- The closed back half of a robot's head. It also carries the visor that forms the front half. Datum: the head frame's foot, z = 0, on the neck's axis; y points back.
- Frame: an upright strip with its rear face at y = 47. M3 screws come through it from the front at x = ±16, z = 32 and 66.
- Visor: 2 mm thick, its edge at y = -0.8. Four M3 screws enter from outside at y = -8: x = ±60 at z = 20, and x = ±73 at z = 110. Outer surfaces are flush; the head is about 126 mm wide at z = 28 and 148 mm at z = 118.
- Neck collar: its top edge at z = -16.
- Inside: a lidar, 65 mm square, and cables out to x = 53 on one side and, ahead of the seam at y = -23, z = 95, to x = -65 on the other.
- Total height up to z = 195. Loads: handling, and the visor's weight.
- 50 a year.

The visor has to hang on something that reaches past the seam, and that makes undercuts. Sintering in PA12 gives them with no tool; the shell is then painted.

It is the rear half of a smooth dome, from z = -15 to 195, which leaves 1 mm over the collar. The wall is 4 mm.

Two pairs of 9 mm posts run forward to the frame's strip at y = 47. Each has a 4 mm hole, 6 mm deep, for a pressed-in M3 insert, since threads cut in nylon wear when a head is opened often.

Four tabs, 9 mm wide and 6 mm thick, reach forward under the visor's edge. Their faces lie 2.15 mm below its outer surface: the visor's 2 mm and 0.15 mm of play. Each tab is turned and leaned to lie parallel with the visor at its screw, and takes an insert too.

CAD program (FreeCAD, mm):

```python
"""Head shell. The head frame's foot, the brief's z = 0, lies at z = 740 here; x and y are the brief's."""

import math
import FreeCAD as App
import Part
from FreeCAD import Vector

THIGH, SHIN, ANKLE_HIGH = 400, 400, 70
HEAD_TOP = 1805 - THIGH - SHIN - ANKLE_HIGH
HEAD_SPINE = 47
VISOR_SCREWS, VISOR_SCREW_Y, VISOR_TURN = [(60.15, 760, 14.5), (72.8, 850, 3)], -8, 5.7  # (x, z, lean) on the visor's side, which is turned so far ahead
WALL = 2
DRAFT, TRIM = 3, 5  # formed shells: their draft, and how far above the plug's base they are trimmed
HEAD_ROWS = [(713, -46, 46, -60, 50, 2.4, 0), (768, -63, 63, -86, 68, 2.4, 0), (820, -71, 71, -96, 84, 2.3, 0), (858, -74, 74, -97, 89, 2.3, 0), (HEAD_TOP, -74, 74, -97, 89, 2.3, 0)]
CHIN, HEAD_DOME, VISOR_TAB = 725, 66, WALL + 0.15


def polar(radius, angle):
    return (radius * math.cos(math.radians(angle)), radius * math.sin(math.radians(angle)))


def posts(places, diameter, low, high):
    """Round bosses at places (x, z), from y = low to high."""
    return [Part.makeCylinder(diameter / 2, high - low, Vector(x, low, z), Vector(0, 1, 0)) for x, z in places]


def arch(row, slope=0):
    """Points and end tangents of the outline above mid, where it is widest. n: 2 an ellipse, 3 full, 6 nearly square. It leans in by slope, the draft."""
    x, y0, y1, z0, z1, n, mid = row
    y, half, high = (y0 + y1) / 2, (y1 - y0) / 2, z1 - mid
    lean = min(slope * abs(high), 0.6 * half)
    turns = [k * math.pi / 400 for k in range(401)]
    rise = [abs(math.sin(t)) ** (2 / n) if 0 < k < 400 else 0 for k, t in enumerate(turns)]
    fine = [Vector(y + (half - lean * r) * math.copysign(abs(math.cos(t)) ** (2 / n), math.cos(t)), mid + high * r, x) for t, r in zip(turns, rise)]
    run = [0]
    for a, b in zip(fine, fine[1:]):
        run.append(run[-1] + (b - a).Length)
    points, i = [fine[0]], 0
    for k in range(1, 12):
        s = run[-1] * k / 12
        while run[i + 1] <= s:
            i += 1
        points.append(fine[i] + (fine[i + 1] - fine[i]) * ((s - run[i]) / (run[i + 1] - run[i])))
    points.append(fine[-1])
    return points, [Vector(-lean, way * high, 0).normalize() * (run[-1] / 12) for way in (1, -1)]


def spline(points, ways):
    """A cubic spline through the points at parameters 0, 1, 2..., with the end tangents as given."""
    last = len(points) - 1
    poles = [points[0], points[0] + ways[0] * (1 / 3), *points[1:-1], points[-1] - ways[1] * (1 / 3), points[-1]]
    for _ in range(40):  # settles the inner poles
        for i in range(1, last):
            before = 1 / 4 if i == 1 else 1 / 6
            after = 1 / 4 if i == last - 1 else 1 / 6
            poles[i + 1] = (points[i] - poles[i] * before - poles[i + 2] * after) * (1 / (1 - before - after))
    curve = Part.BSplineCurve()
    curve.buildFromPolesMultsKnots(poles, [4] + [1] * (last - 1) + [4], [float(k) for k in range(last + 1)], False, 3)
    return curve.toShape()


def cross_section(points, ways):
    """An arch that a straight line closes."""
    return Part.Wire([spline(points, ways), Part.makeLine(points[-1], points[0])])


def rounded(row, depth):
    """Rows that close the upper end over depth: a dome."""
    x, y0, y1, z0, z1, n, mid = row
    y, out = (y0 + y1) / 2, []
    for f in (1, 0.99, 0.97, 0.93, 0.87, 0.8, 0.7, 0.6, 0.5, 0.4, 0.3, 0.2, 0.12):
        out.append((x - depth * (1 - math.sqrt(1 - f * f)), y + (y0 - y) * f, y + (y1 - y) * f, mid + (z0 - mid) * f, mid + (z1 - mid) * f, n, mid))
    return out


def even(rows):
    """Rows at even steps, on curves that pass through the given ones and never overshoot them: a loft through uneven sections bulges."""
    steps = [math.hypot(b[0] - a[0], max(abs(v - u) for u, v in zip(a[1:5], b[1:5]))) for a, b in zip(rows, rows[1:])]
    rates = [[(v - u) / h for u, v in zip(a, b)] for a, b, h in zip(rows, rows[1:], steps)]
    slopes = [rates[0], *([2 * p * q / (p + q) if p * q > 0 else 0 for p, q in zip(a, b)] for a, b in zip(rates, rates[1:])), rates[-1]]
    out, count = [], min(max(round(sum(steps) / 17), 20), 40)
    for i in range(count):
        s, k = i * sum(steps) / (count - 1), 0
        while k < len(steps) - 1 and s > steps[k]:
            s, k = s - steps[k], k + 1
        t, h = s / steps[k], steps[k]
        out.append([(1 + 2 * t) * (1 - t) ** 2 * a + t * (1 - t) ** 2 * h * p + t * t * (3 - 2 * t) * b + t * t * (t - 1) * h * q for a, b, p, q in zip(rows[k], rows[k + 1], slopes[k], slopes[k + 1])])
    return out


FAR = 250


def neighbours(items):
    return list(zip(items[:1] + items[:-1], items[1:] + items[-1:]))


def plug(rows, dome, wall=0.0):
    """The rear half of an upright body, with draft; it reaches past the seam, where it is trimmed. With wall: what an even sheet of that thickness covers."""
    rows = [(*r[:6], -TRIM) for r in rows]
    rows, sections = even(rows[:-1] + rounded(rows[-1], dome)), []
    steep = [min(math.hypot(1, max(abs(b[1] - a[1]), abs(b[2] - a[2])) / (b[0] - a[0])), 4) for a, b in neighbours(rows)]
    arches = [arch(r, math.tan(math.radians(DRAFT)) * s) for r, s in zip(rows, steep)]
    for (points, ways), (before, after) in zip(arches, neighbours([points for points, _ in arches])):
        around = [ways[0], *(b - a for a, b in neighbours(points)[1:-1]), ways[1]]
        inside = [p + (b - a).cross(t).normalize() * wall for p, a, b, t in zip(points, before, after, around)]
        for k in (0, -1):
            inside[k].y = points[k].y - bool(wall)
        if points is before or points is after:  # the ends stay flat
            inside = [Vector(p.x, p.y, inside[6].z) for p in inside]
        sections.append(cross_section(inside, ways))
    return Part.makeLoft(sections, True, False, False, 8)


def left_and_right(places):
    return [(s * x, z) for x, z in places for s in (1, -1)]


HEAD_SCREWS = left_and_right([(16, 772), (16, 806)])


def head_plug(wall=0):
    return plug(HEAD_ROWS, HEAD_DOME, wall)


def visor_planes():
    """The screws that hold the visor on the head shell's tabs."""
    planes = []
    for x, z, lean in VISOR_SCREWS:
        for s in (1, -1):
            along = Vector(*polar(1, 90 - s * VISOR_TURN), 0)
            out = Vector(*polar(polar(1, lean)[0], -90 + s * (90 - VISOR_TURN)), -polar(1, lean)[1])
            planes.append(App.Placement(Vector(s * x, VISOR_SCREW_Y, z), App.Rotation(along, out.cross(along), out, "ZXY")))
    return planes


def visor_tab(length, radius, low, high):
    """A tab with round ends, from its screw along x."""
    a, b = Vector(0, -radius, low), Vector(length, -radius, low)
    c, d = Vector(length, radius, low), Vector(0, radius, low)
    edges = [
        Part.LineSegment(a, b).toShape(),
        Part.Arc(b, Vector(length + radius, 0, low), c).toShape(),
        Part.LineSegment(c, d).toShape(),
        Part.Arc(d, Vector(-radius, 0, low), a).toShape(),
    ]
    return Part.Face(Part.Wire(edges)).extrude(Vector(0, 0, high - low))


room = head_plug(2 * WALL).cut(posts(HEAD_SCREWS, 9, HEAD_SPINE, FAR))

part = head_plug().common(Part.makeBox(2 * FAR, FAR, 4 * FAR - CHIN, Vector(-FAR, 0, CHIN)))
part = part.cut(room)
part = part.cut(posts(HEAD_SCREWS, 4, HEAD_SPINE, HEAD_SPINE + 6))
for plane in visor_planes():
    tab = visor_tab(13, 4.5, -VISOR_TAB - 6, -VISOR_TAB)
    hole = Part.makeCylinder(2, 6, Vector(0, 0, -VISOR_TAB - 6))
    part = part.fuse(tab.transformed(plane.toMatrix()))
    part = part.cut(hole.transformed(plane.toMatrix()))

result = part.removeSplitter()
Part.show(result)
```
